- Holds the outer ring of a crossed roller bearing in the aluminium housing of a robot joint, for good.
- Heights are from the ring's end face, into the housing.
- Outer ring: 76 mm outside. The inner ring, which turns, is 67.8 mm across.
- The ring stands 0.1 mm above the housing's step. Housing thread: M85 x 0.75, from 1.4 to 6 mm.
- A hub turns inside: a neck of 65 mm, then from 4.6 mm on a flange of 81 mm.
- A side push on the limb tilts the bearing with 66 Nm.
- Grease, no dirt; it is tightened once, from the open side, before the hub goes in.
- 360 a year.

The nut has to press on the outer ring alone and keep clear of a flange that turns only 4.6 mm above it. A flat nut 3 mm thick would clear the flange, but the housing's thread starts at 1.4 mm, so only some two turns would hold.

So the nut is a shallow cup. Its floor is 3 mm thick and leaves 1.6 mm under the flange. Its rim rises to 6 mm round the flange with 0.5 mm at the side, and brings about 4 mm of thread into mesh, five turns. The 69 mm bore misses the inner ring.

Tilting loads the ring's edge with 66,000 / (π x 36²) = 16 N/mm. That bends the floor to about 50 MPa, which is little for 7075.

It is turned from tube. Face and thread are cut in one chucking, so the face presses squarely. Four 3 mm holes in the floor take a pin spanner.

Nothing in its shape keeps the nut from working loose as the limb rocks the bearing. So both threads are wiped free of grease, and the nut goes in with a few drops of medium threadlocker on its thread, clear of the bearing. The joint is greased after that.

CAD program (OpenSCAD, mm):

```openscad
// Bearing nut. The bearing ring's end face lies at z = 24, and z runs toward the housing's open side.

$fn = 192;

CRB_D = 76;
CRB_W = 8;
CRB_Z = 16;
NUT_D = 85;
NUT_H = 6;
NUT_FLOOR = 3;
CRB_TOP = CRB_Z + CRB_W;
NUT_BORE = 69;
NUT_RECESS = 82;
NUT_CHAMFER = 0.5;
PIN_D = 3;
eps = 0.01;

// Round holes along z, evenly spaced on a pitch circle.
module holes(d, pcd, count, depth) {
    for (k = [0 : count - 1])
        rotate([0, 0, 360 * k / count])
            translate([0, pcd / 2, -eps])
                cylinder(d = d, h = depth + 2 * eps);
}

module nut_profile() {
    polygon([
        [NUT_BORE / 2, 0],
        [NUT_D / 2 - NUT_CHAMFER, 0],
        [NUT_D / 2, NUT_CHAMFER],
        [NUT_D / 2, NUT_H - NUT_CHAMFER],
        [NUT_D / 2 - NUT_CHAMFER, NUT_H],
        [NUT_RECESS / 2, NUT_H],
        [NUT_RECESS / 2, NUT_FLOOR],
        [NUT_BORE / 2, NUT_FLOOR]
    ]);
}

translate([0, 0, CRB_TOP])
    difference() {
        rotate_extrude() nut_profile();
        holes(PIN_D, CRB_D, 4, NUT_FLOOR);  // for the pin spanner
    }
```
